Petrol goes into a mower's tank through this part, which stands on the tank's top, a 2 mm steel sheet 66 mm from rear to front, with its centre 34 mm from the rear edge. A bought cap screws onto it: the thread is M45 x 1.5 and engages 10 mm, a gasket seats on the upper rim, and the cap's 68 mm skirt reaches 10 mm below that rim. Gloved hands must be able to grip the cap, the joint to the tank must be fuel-tight, and the yearly number is 300.

The cap fixes the thread; the rest is about filling, gripping and welding. I turn the neck from S235 tube, which welds to the steel top. Its 36 mm bore takes a pump nozzle with room for air to escape. It is 24 mm high, so the cap's skirt ends 14 mm above the tank and fingers get under it. The thread is 12 mm long, 2 more than the cap uses, so the gasket seats before the thread runs out. Below it a 4 mm undercut gives the threading tool its run-out and still leaves 3.3 mm of wall. The lowest 8 mm are plain, which keeps weld and spatter off the thread. The upper rim is left flat for the gasket, and the thread is masked when the tank is powder coated.

The part in OpenSCAD (millimetres):

```openscad
// Filler neck.

$fn = 96;

NECK_H = 24;
NECK_BORE = 36;
NECK_THREAD = [45, 1.5, 12];

d = NECK_THREAD[0];
length = NECK_THREAD[2];
bore = NECK_BORE / 2;

module neck() {
    rotate_extrude()
        polygon([
            [bore, 0],
            [d / 2, 0],
            [d / 2, NECK_H - length - 4],
            [d / 2 - 1.2, NECK_H - length - 4],
            [d / 2 - 1.2, NECK_H - length],
            [d / 2, NECK_H - length],
            [d / 2, NECK_H - 1],
            [d / 2 - 1, NECK_H],
            [bore, NECK_H]
        ]);
}

neck();
```
